The mast's left post guides the chest and houses its cables. Datum (out, back, up): mast centreline, post front, deck.

- Deck (0) and top beam (1,255): four M6 below, four M5 above, 77.5 and 97.5 out, 8 and 122 back.
- Rail, 15 wide, 940 long: base 117 out, facing the centreline, 34 back, starting 314 up; M4 every 60 from 334; one edge true.
- Closing strips, 3 thick, inner faces 70 out, from 264 up: M3, 9 and 123 back, five rows 220 apart from 313.5.
- Chain bracket, M3: 108 back, 626 and 637 up. Limit switches, M3: 58 back, 334 and 1,044 up, each ±5.
- Stop and release boxes, 130 back: 88 out, 1,144 and 1,069 up, M3 at ±(9, 25).
- Outer covers: bearing 124 out; M4, 65 back, 304, 739, 1,174 and 1,237 up.

Each guide block: 300 N. Cables enter near the foot. 100 yearly.

A constant section 1,255 mm long asks for an extrusion, here in 6063-T6, with only the precise faces machined. The rail bolts to a 7 mm web. The front and rear flanges are 14 mm deep, so the end screws find solid metal, and an 8 mm square void lightens each between them.

A closed tube would be stiffer in twist, but no cutter could reach the rail's seat and no hand the chain. I therefore mill the inner wall away from 264 mm up and leave it closed at the foot. The same set-up cuts the seat into a land 2 mm high and 22 mm wide. The uncut part of the land becomes the rail's true edge. Both ends are milled there too, so deck and beam sit square to the rail.

Bracket and switches are held by countersunk M3 screws from outside, which leaves the web flush under the covers. Two 16 mm holes pass the control wires, and a 54 × 40 mm opening near the foot lets the cables in. Anodising finishes it.

The part in CadQuery (millimetres):

```python
"""Cable upright. Out is -x and back is +y; z counts from the ground, so the deck lies at z = 216."""

import cadquery as cq

CLEAR = {2: 2.4, 2.5: 2.9, 2.9: 3.4, 3: 3.4, 4: 4.5, 5: 5.5, 6: 6.6, 10: 11}
DECK_TOP = 216
HEIGHT = 1520
DARK_X = 105
WINDOW_X = 70
MAST_D = 130
WINDOW_TOP = 1468
MAST_MID = MAST_D / 2
WEB_X, UPRIGHT_WALL, UPRIGHT_FLANGE, UPRIGHT_STEP = (117, 124), 3, 14, 10
PORTS = [(x, y) for x in (77.5, 97.5) for y in (8, MAST_D - 8)]
BEAM_Z = 1471
TRIM_SCREWS = (520, 955, 1390)
ARCH_SCREW = 1453
RAIL_Y = 34
RAIL_Z = 530
RAIL_L = 940
RAIL_PITCH = 60
RAIL_HOLES = range(20, RAIL_L, RAIL_PITCH)
RAIL_W, RAIL_LAND = 15, (2, 22)                                                   # the extruded land that the rail's seat and datum edge are milled from
LINER_Z = WINDOW_TOP - 9                                                          # top of the closing strips, where the lining of the mast's arch begins
HATCH_Z, HATCH_Y, HATCH_PITCH, HATCH_ROWS = (480, LINER_Z), 3, 220, (9, MAST_D - 7)
HATCH_MID = sum(HATCH_Z) / 2
HATCH_SCREWS = [HATCH_MID + k * HATCH_PITCH for k in range(-2, 3)]
STOP_AT = (-88, 1360)
POD_SCREWS = [(-9, 25), (9, -25)]
RELEASE_AT = (STOP_AT[0], 1285)                                                   # the switch that frees the brakes of wheels or lift
SCREW_AT = (95, 86)
LIFT_DOWN = 480
LIFT_UP = 220
SHOE_Z = (1040, 1241)
LIMIT_Y = 58
LIMIT_Z = (SHOE_Z[0] - LIFT_DOWN - 10, SHOE_Z[0] + LIFT_UP)
CHAIN_R = 37
CHAIN_Y = (RAIL_Y, RAIL_Y + 2 * CHAIN_R)
CHAIN_Z = 835
ACCESS_Z = 252


def holes(plane, origin, depth, d, points):
    return cq.Workplane(plane, origin=origin).pushPoints(points).circle(d / 2).extrude(depth)


def window(x, y0, y1, z0, z1, depth, r):
    """A cutter through a wall across x, with rounded corners."""
    return (
        cq.Workplane("XY")
        .box(depth, y1 - y0, z1 - z0, centered=False)
        .edges("|X")
        .fillet(r)
        .translate((x, y0, z0))
    )


def upright_section():
    front = [(WINDOW_X, 0), (DARK_X, 0), (DARK_X, UPRIGHT_STEP), (WEB_X[1], UPRIGHT_STEP)]
    return [*front, *[(x, MAST_D - y) for x, y in front[::-1]]]


def upright_hollow():
    (high, wide), inner, rear = RAIL_LAND, WINDOW_X + UPRIGHT_WALL, MAST_D - UPRIGHT_FLANGE
    land = [(WEB_X[0] - x, RAIL_Y + s * wide / 2) for x, s in ((0, -1), (high, -1), (high, 1), (0, 1))]
    return [(inner, UPRIGHT_FLANGE), (WEB_X[0], UPRIGHT_FLANGE), *land, (WEB_X[0], rear), (inner, rear)]


def upright():
    """Above the foot its inner wall is cut away, which opens it to the mill and to the fitter."""
    length = BEAM_Z - DECK_TOP
    foot = cq.Workplane("XY", origin=(0, 0, DECK_TOP))
    body = (
        foot.polyline(upright_section()).close().extrude(length)
        .edges("|Z exc (<X or >X)").fillet(0.5)
        .edges("|Z and (<X or >X)").fillet(2)
    )
    hollow = (
        cq.Workplane("XY", origin=(0, 0, DECK_TOP))
        .polyline(upright_hollow()).close().extrude(length)
        .edges("|Z and >X and (<Y or >Y)").fillet(1.5)
    )
    voids = (
        cq.Workplane("XY", origin=(0, 0, DECK_TOP))
        .pushPoints([(87.5, UPRIGHT_WALL + 4), (87.5, MAST_D - UPRIGHT_WALL - 4)])
        .rect(8, 8).extrude(length)
        .edges("|Z").fillet(2)
    )
    web_holes = [(RAIL_Y, RAIL_Z + z) for z in RAIL_HOLES] + [(MAST_MID, z) for z in (*TRIM_SCREWS, ARCH_SCREW)]
    return (
        body.cut(hollow)
        .cut(voids)
        .cut(window(WINDOW_X, HATCH_Y, MAST_D + 20, HATCH_Z[0], HEIGHT, UPRIGHT_WALL, 6.5))
        .cut(window(WEB_X[0] - RAIL_LAND[0], UPRIGHT_FLANGE + 2, RAIL_Y + RAIL_W / 2, HATCH_Z[0] + 10, HEIGHT, RAIL_LAND[0], 6.5))          # the rail's seat
        .cut(holes("YZ", (WINDOW_X, 0, 0), UPRIGHT_WALL + 8.5, 3, [(y, z) for y in HATCH_ROWS for z in HATCH_SCREWS]))
        .cut(holes("XY", (0, 0, DECK_TOP), 21, 6, PORTS))
        .cut(holes("XY", (0, 0, BEAM_Z - 14), 14, 5, PORTS))
        .cut(holes("YZ", (WEB_X[0], 0, 0), WEB_X[1] - WEB_X[0], 4, web_holes))
    )


CHAIN_HOLES = [(CHAIN_Y[1], CHAIN_Z + z) for z in (7, 18)]
LIMIT_HOLES = [(LIMIT_Y, z + step) for z in LIMIT_Z for step in (-5, 5)]
POD_HOLES = [(at[0] + x, at[1] + z) for at in (STOP_AT, RELEASE_AT) for x, z in POD_SCREWS]

# For ISO 10642 heads.
drilled = (
    upright()
    .copyWorkplane(cq.Workplane("YZ", origin=(WEB_X[1], 0, 0)))
    .pushPoints(CHAIN_HOLES + LIMIT_HOLES)
    .cskHole(CLEAR[3], 2 * 1.12 * 3, 90, depth=WEB_X[1] - WEB_X[0])
)

result = (
    drilled.mirror("YZ")
    .cut(holes("XZ", (0, MAST_D, 0), UPRIGHT_FLANGE, 16, [STOP_AT, RELEASE_AT]))
    .cut(holes("XZ", (0, MAST_D, 0), 8, 3, POD_HOLES))
    .cut(window(-WINDOW_X - UPRIGHT_WALL, SCREW_AT[1] - 27, SCREW_AT[1] + 27, ACCESS_Z - 20, ACCESS_Z + 20, UPRIGHT_WALL, 12))          # cable way
)
```
